- Holds the mouth of a cloth filter bag open in a pool cleaner's tray, and seals it round the edge.
- Heights from the tray's underside.
- Tray: inside 351.4 × 177.4 at a height of 47, about 0.4 less at 30, with inside corners of radius 3; rests at 29.
- The bag's hem, 1 mm cloth, wraps the frame on all sides and may be squeezed to 0.4.
- Two hooks with undersides at 45.8, 12 wide, reach 3.5 in from the long walls, at x -28 on one side and +28 on the other.
- The owner frees it by thumb and lifts it out.
- Loads: 1 kg of wet debris, and up to 15 N upward from the pumps.
- Chlorinated water.
- 5,000 a year.

The frame must be stiff enough to press cloth against the tray all round, yet bend past a hook by thumb.

It is a rectangular ring, 350.1 × 176.1 mm at the bottom. With the cloth it is slightly larger than the tray, so the hem is pinched all round and dirt cannot pass. The corners decide their own radius: the tray's is 3 mm, and a rounder frame, of 7.3 mm, would leave a gap of 1.5 to 1.9 mm outside the cloth. The frame's outer corners therefore have a radius of 2.5 mm at the bottom, and the cloth is pinched there too, by 0.1 to 0.5 mm. The bag's designer is asked to draw the hem to suit, with outside corners of 3.2 mm instead of 8 mm, which makes it 8 mm longer round. It stands 15.2 mm high. With a ply above and below, it fills the space under the hooks with 0.4 mm of squeeze.

The section is an L: a 3.8 mm wall and, at the top, a flange 3 mm thick that reaches about 8 mm inward. Its stiffness sideways is about 270 mm⁴. With 6 GPa for glass-filled polypropylene, bending a long side by 3.5 mm takes between 7 and 28 N, depending on how firmly the corners hold. That suits a thumb.

The ring is moulded. It is gated at one short end, so the weld line falls at the other, away from the sides that bend.

CAD program (build123d, mm):

```python
"""Bag frame."""

from functools import partial
from build123d import *

DRAFT = 0.7
TRAY_X = 178.3
TRAY_Y = 91.3
TRAY_WALL = 2.6
HEM_LOW = 29
HEM_HIGH = 46.2
CLOTH = 1
HEM_W = 4.5  # cloth and frame together
HEM_PINCH = 0.3  # the hem is stretched over its frame by this much all round
HEM_R = 3.2  # the hem's outside corners; the frame's are then 2.5, and pinch the cloth in the tray's corners of 3
HEM_X, HEM_Y = TRAY_X - TRAY_WALL + 0.05, TRAY_Y - TRAY_WALL + 0.05  # the hem is a snug fit in the tray
cut = partial(add, mode=Mode.SUBTRACT)


def upward(face):
    return face if face.normal_at().Z > 0 else -face


def plan(*corners):
    """A polygon; a third number rounds that corner."""
    anticlockwise = sum(a[0] * b[1] - a[1] * b[0] for a, b in zip(corners, corners[1:] + corners[:1])) > 0
    face = Face(Wire.make_polygon([c[:2] for c in corners[::1 if anticlockwise else -1]]))
    for x, y, *radius in corners:
        if radius and radius[0]:
            face = face.fillet_2d(radius[0], [face.vertices().sort_by_distance((x, y, 0))[0]])
    return upward(face)


def rect(x0, x1, y0, y1, radius=0):
    return plan((x0, y0, radius), (x1, y0, radius), (x1, y1, radius), (x0, y1, radius))


def drafted(sketch, z0, z1, draft=DRAFT, edge=0):
    """The sketch at z0, drawn in by the draft on its way to z1; edge rounds the far end."""
    solid = extrude(sketch, abs(z1 - z0), dir=(0, 0, 1), taper=draft, mode=Mode.PRIVATE)
    if edge:
        solid = solid.fillet(edge, solid.faces().sort_by(Axis.Z)[-1].edges())
    return Pos(0, 0, z0) * (solid if z1 > z0 else solid.mirror(Plane.XY))


def flat(sketch, z0, z1):
    return drafted(sketch, min(z0, z1), max(z0, z1), 0)


def hem(inside):
    return rect(inside - HEM_X, HEM_X - inside, inside - HEM_Y, HEM_Y - inside, max(HEM_R - inside, 1))


low, top = HEM_LOW + CLOTH, HEM_HIGH - CLOTH
with BuildPart() as frame:
    add(drafted(hem(CLOTH - HEM_PINCH), low, top))
    cut([drafted(hem(HEM_W), low, top - 3), flat(hem(CLOTH + 8), top - 3, top)])

result = frame.part
```
